Until a high purity gas line is connected, its open inlet must be kept free of dust by a cover that goes on and comes off by hand, stays on in handling, and neither scratches the polished sealing bead nor sheds particles. The inlet ends in a steel head of 18.8 mm diameter that runs from 0.4 to 4.8 mm behind the sealing plane, with a bead on a 14.5 mm circle standing up to that plane and a 15.2 mm neck behind; a loose nut, slid back, begins 12.3 mm behind the plane. The cover sees only finger force at room temperature, and 1,200 are needed a year.

A soft cup over the outside of the head keeps everything out of the bore. LDPE is far softer than steel, so its floor can rest on the bead without marking it, and it stretches enough to grip. It is injection moulded in one piece.

The cup is 6 mm deep inside and so covers the whole head, ending 6.3 mm short of the nut. Its bore widens from 19.2 mm at the floor to 19.6 mm at the mouth, which starts easily over the head and gives the mould its draft.

Grip comes from three small ribs near the floor, on an 18.4 mm circle. Each is pressed 0.2 mm by the 18.8 mm head. Ribs yield locally, so the push stays light even if the moulding shrinks a little more or less than planned.

The walls are 0.9 mm and the floor 1 mm, nearly even so that they cool together. A 23.5 mm rim stands out about 1 mm at the mouth for a fingernail, and the mould parts there.

CAD program (OpenSCAD, mm):

```openscad
// Dust cap. Its floor lies on z = 0.

$fn = 96;

head = 18.8;
squeeze = 0.4;  // by which the circle inside the ribs is smaller than the head
dust_d = 21;
dust_l = 7;
dust_wall = 1;
dust_rim = 23.5;

mouth = dust_wall - dust_l;
room = head + 0.4;
flare = 0.4;  // growth of both diameters towards the mouth
draft = atan(flare / 2 / -mouth);
edge_r = 0.4;
edge_steps = 24;

// The round edge of diameter d at height z, from the top to the drafted side.
function rim(d, z) = [
    for (i = [0 : edge_steps])
        let (a = 90 - (90 - draft) * i / edge_steps)
        [d / 2 - edge_r * tan((90 - draft) / 2) + edge_r * cos(a),
         z - edge_r + edge_r * sin(a)]
];

function reversed(points) = [for (i = [len(points) - 1 : -1 : 0]) points[i]];

module disc(d, z0, z1) {
    translate([0, 0, z0])
        cylinder(d = d, h = z1 - z0);
}

module shell() {
    rotate_extrude()
        polygon(concat(
            [[0, dust_wall]],
            rim(dust_d, dust_wall),
            [[(dust_d + flare) / 2, mouth + dust_wall],
             [dust_rim / 2, mouth + dust_wall],
             [dust_rim / 2, mouth],
             [(room + flare) / 2, mouth]],
            reversed(rim(room, 0)),
            [[0, 0]]
        ));
}

union() {
    shell();
    for (a = [0 : 120 : 240])  // ribs that grip the gland's head
        rotate([0, 0, a])
            translate([(head - squeeze + dust_wall) / 2, 0, 0])
                disc(dust_wall, -3, 0.2);
}
```
